A wooden propeller is held on its engine by six M5 x 45 cap screws, and their heads would crush the wood. Design what goes between, 300 a year.

From the shaft's axis: the beech hub is 52 mm across and 28 mm thick. The screws lie on a 34 mm circle, with heads 8.5 mm across, and enter threads 16 mm deep in the driver on the hub's far side. A 10 mm pilot on the shaft passes through the hub and stands 8 mm proud of it. The engine gives 16 N m, 20 at peak, at up to 7,500 rpm. Propellers are changed in the field after rough landings, so expect repeated tightening, rain and oil.

With 2 kN in each screw, a bare head would press on the beech with about 60 MPa. One disc under all six heads, 48 mm across, has 1,585 mm² on the wood and brings that down to 7.6 MPa.

It is 6 mm thick, stiff enough to spread the load between the screws. That leaves 45 - 6 - 28 = 11 mm of screw in the driver, and 2 mm of pilot showing. The centre hole is 10.2 mm, so the pilot centres the disc and it runs true at 7,500 rpm. The screw holes are 5.5 mm.

I turn it from 6061-T6 bar, drill it, and anodise it against rain. A 1 mm chamfer breaks the outer edge that hands meet.

The model, in OpenSCAD:

```openscad
// Propeller washer.

$fn = 96;

prop_pilot = 10;
prop_pcd = 34;
prop_bolts = 6;
prop_washer_d = 48;
prop_washer_t = 6;
clearance_m5 = 5.5;
edge_chamfer = 1;
eps = 0.01;

module washer_blank() {
    cylinder(d = prop_washer_d, h = prop_washer_t - edge_chamfer);
    translate([0, 0, prop_washer_t - edge_chamfer])
        cylinder(r1 = prop_washer_d / 2, r2 = prop_washer_d / 2 - edge_chamfer, h = edge_chamfer);
}

module hole(r) {
    translate([0, 0, -eps])
        cylinder(r = r, h = prop_washer_t + 2 * eps);
}

difference() {
    washer_blank();
    hole(prop_pilot / 2 + 0.1);
    for (k = [0 : prop_bolts - 1])
        rotate([0, 0, 360 * k / prop_bolts])
            translate([prop_pcd / 2, 0, 0])
                hole(clearance_m5 / 2);
}
```
